Upright that carries a camera and a video transmitter above the deck of a small indoor robot. Heights are from the deck's top, which is 177 mm above the floor.
- The lens must be at least 400 mm above the floor. Its axis lies 36 mm above this part's top, and drops by up to 28 mm when the camera is tilted.
- The camera's carrier is 5 mm thick and is held on the part's axis by an M6 × 20 countersunk screw.
- Foot: a corner bracket 25 mm wide on the front face, M6 screw at 19 mm.
- Transmitter on the right face, from 135 to 201 mm. A bracket below and another above, with M6 screws at about 116 and 220 mm, must slide up tight to its case. The upper one ends at 233 mm.
- Leads run up the outside.
- A 50 N push at the top, from any side.
- 300 a year, with no tooling.

The sliding brackets decide the section. Holes would fix them in one place, but a slot on each face lets them close on the case wherever it ends. I take standard 30 × 30 profile in 6063-T6, with slots 6.2 mm wide at the mouth and 9.2 mm deep. It is stock bar, so the shop only saws and taps it. The flat faces are wider than the 25 mm brackets.

For the lens alone, 400 − 177 − 36 + 28 = 215 mm would do. The upper bracket ends at 233 mm, however, so I cut the mast to 250 mm, which puts the lens at 463 mm.

The profile's 5 mm core bore takes an M6 thread without drilling. It is tapped 18 mm deep at the top, and the camera's screw uses 15 mm of that. A 50 N push gives 50 × 0.25 = 12.5 N m at the foot.

The model, in FreeCAD:

```python
"""Mast."""

import FreeCAD as App
import Part
from FreeCAD import Vector

MAST_W, MAST_L, MAST_CORE, MAST_THREAD_L = 30, 250, 5, 18
SLOT_W, SLOT_LIP, SLOT_DEPTH, SLOT_ROOM, SLOT_WALL = 6.2, 3, 9.2, 16, 2.5


def mast_section():
    face, lip, floor = MAST_W / 2, MAST_W / 2 - SLOT_LIP, MAST_W / 2 - SLOT_DEPTH
    half = [(face, SLOT_W / 2), (lip, SLOT_W / 2), (lip, SLOT_ROOM / 2), (lip - SLOT_WALL, SLOT_ROOM / 2), (floor, SLOT_ROOM / 2 - (lip - SLOT_WALL - floor))]
    # one side: the slot, then the corner of the mast
    side = [(x, -y) for x, y in half] + half[::-1] + [(face, face)]
    points = []
    for i in range(4):
        turn = App.Rotation(Vector(0, 0, 1), 90 * i)
        points += [turn.multVec(Vector(x, y, 0)) for x, y in side]
    return Part.Face(Part.makePolygon(points + [points[0]]))


mast = mast_section().extrude(Vector(0, 0, MAST_L))
long_edges = [e for e in mast.Edges if e.BoundBox.ZLength > MAST_L / 2]
mast = mast.makeFillet(0.5, long_edges)

core = Part.makeCylinder(MAST_CORE / 2, MAST_L)
thread = Part.makeCylinder(6 / 2, MAST_THREAD_L, Vector(0, 0, MAST_L - MAST_THREAD_L))
mast = mast.cut(core).cut(thread)

result = mast
Part.show(result)
```
